An absolute encoder reads the angle of each powered joint from a small magnet on the end of the joint's shaft. Design what holds the magnet.

The shaft is hardened steel. Its end has a bore of 16 mm, 6 mm deep, that finishes on a ledge with a 14 mm hole through it. The magnet is a disc, 6 mm in diameter and 2 mm thick, magnetised across its diameter. Its face should be flush with the shaft's end and on the shaft's axis; the encoder's face is 1 mm away.

Steel close to the magnet would draw its field away from the encoder. The magnet's pull and the joint's slow turning are the only loads, but nothing may shift, since the angle is calibrated once. The shaft turns less than half a revolution. 320 a year.

The encoder needs a centred magnet with no steel near it, and the shaft's bore gives the room. I fill that bore with a plug of 6061 aluminium, which is not magnetic. Round the magnet it leaves (16 - 6) / 2 = 5 mm to the steel, and 4 mm of aluminium lies behind it.

The plug is turned from bar, 15.94 mm in diameter and 6 mm long. It slides in with 0.06 mm play, which leaves a film for glue, and lands on the ledge, so its face comes flush without measuring. A 0.4 mm chamfer leads it in.

A pocket of 6.1 mm, 2 mm deep, takes the magnet, also glued. With such small loads glue is enough, and it removes the play that a loose fit would add to the reading.

CAD program (build123d, mm):

```python
"""Magnet carrier. Non-magnetic: it keeps the shaft's steel 5 mm from the joint encoder's magnet."""

import math
from collections import namedtuple
from build123d import *

SHAFT_BORE = 16
MAGNET_D = 6
MAGNET_T = 2
CARRIER_H = 6
Z = Vector(0, 0, 1)
CUT = Mode.SUBTRACT
About = namedtuple("About", "u v r")  # an outline runs round this centre: anticlockwise, or clockwise if r is negative
Stretch = namedtuple("Stretch", "start end centre sweep node")  # a straight has no centre


def stretches(points, closed):
    """Straights and arcs through corners (u, v), rounded corners (u, v, r) and About circles."""
    count = len(points)
    centres = [Vector(p[0], p[1]) for p in points]
    radii = [p.r if isinstance(p, About) else 0 for p in points]
    lines, arcs = [], {}
    for i in range(count if closed else count - 1):
        k = (i + 1) % count
        span = centres[k] - centres[i]
        way = span.normalized().rotate(Axis.Z, -math.degrees(math.asin(max(-1, min(1, round((radii[k] - radii[i]) / span.length, 12))))))
        lines.append([centres[i] - Z.cross(way) * radii[i], centres[k] - Z.cross(way) * radii[k], way])
    for i in range(count) if closed else range(1, count - 1):
        before, after = lines[i - 1], lines[i]
        sweep = math.degrees(math.atan2(before[2].cross(after[2]).Z, before[2].dot(after[2])))
        if radii[i]:
            arcs[i] = centres[i], sweep % math.copysign(360, radii[i])
        elif len(points[i]) > 2:
            back = points[i][2] * math.tan(math.radians(abs(sweep) / 2))
            before[1], after[0] = centres[i] - before[2] * back, centres[i] + after[2] * back
            arcs[i] = before[1] + Z.cross(before[2]) * math.copysign(points[i][2], sweep), sweep
    out = []
    for i, (start, end, way) in enumerate(lines):
        assert (end - start).dot(way) > -1e-6, f"radii overlap after {points[i]}"
        if i in arcs:
            out.append(Stretch(lines[i - 1][1], start, *arcs[i], i))
        if (end - start).length > 1e-6:
            out.append(Stretch(start, end, None, 0, i))
    return out


def outline(*points):
    """A sketch bounded by such straights and arcs."""
    edges = []
    for s in stretches(points, True):
        if s.sweep:
            edges.append(Edge.make_three_point_arc(s.start, s.centre + (s.start - s.centre).rotate(Axis.Z, s.sweep / 2), s.end))
        else:
            edges.append(Edge.make_line(s.start, s.end))
    return Face(Wire(edges))


def turned(*points, mode=Mode.ADD):
    """Revolves a section (radius, z) about Z."""
    revolve(Plane.XZ * outline(*points), Axis.Z, mode=mode)


def bored(mouths, way, *section):
    """Holes of one section (radius, depth) from these mouths."""
    tool = Solid.revolve(Plane.XZ * outline((0, section[0][1]), *section), 360, Axis.Z)
    add([Plane(m, z_dir=way) * tool for m in mouths], mode=CUT)


def drilled(mouths, way, d, depth, point=False):
    bored(mouths, way, (d / 2, 0), (d / 2, depth), (0, depth + 0.18 * d * point))


CARRIER_R = SHAFT_BORE / 2 - 0.03

with BuildPart() as p:
    turned((0, -CARRIER_H), (CARRIER_R - 0.4, -CARRIER_H), (CARRIER_R, 0.4 - CARRIER_H), (CARRIER_R, 0), (0, 0))
    drilled([(0, 0, 0)], -Z, MAGNET_D + 0.1, MAGNET_T)

result = p.part
```
